When the dust bin of a robot vacuum drops into place, its rear face slides down past the mouth of the fan's duct, and the joint there must hold 2,000 Pa of suction. Taking the centre of the bin's rear windows as datum, the windows cover 140 × 16 mm, the duct's rim measures 147 × 21.2 mm outside with a 1.8 mm wall, and the two faces end up 1.3 mm apart. A leak would let unfiltered air from inside the body into the fan. One is needed per robot, 1,000,000 a year, and it must stand being wiped by the bin at every emptying.

Soft foam is chosen because the bin arrives sideways to the joint: a stiff seal would catch on its edge or hold the bin up. At 2 mm thick the foam is squeezed by 0.7 mm, about a third, in the 1.3 mm gap.

The duct's rim is only 1.8 mm wide, too narrow to place a seal on exactly. The frame therefore has a 3.2 mm band and measures 149 × 22.6 mm, so it overhangs the rim and still covers it if it is bonded slightly off. The opening is 142.6 × 16.2 mm and leaves the windows free, with just 0.1 mm above and below.

It is cut from sheet with a steel-rule die. The weak point is wear from the sliding bin; how many emptyings the foam stands has to be tested.

CAD program (CadQuery, mm):

```python
"""Hood gasket."""

import cadquery as cq

FILTER = (145, 20, 22)
HOOD_Z = (48, 69)


def tile(w, h, t, r):
    return cq.Workplane("XY").rect(w, h).extrude(t).edges("|Z").fillet(r)


GASKET_T = 2
HOOD_GASKET = (FILTER[0] + 4, HOOD_Z[1] - HOOD_Z[0] + 1.6, 3.2)  # width, height, band

w, h, band = HOOD_GASKET

result = tile(w, h, GASKET_T, r=1).cut(tile(w - 2 * band, h - 2 * band, GASKET_T, r=1))
```
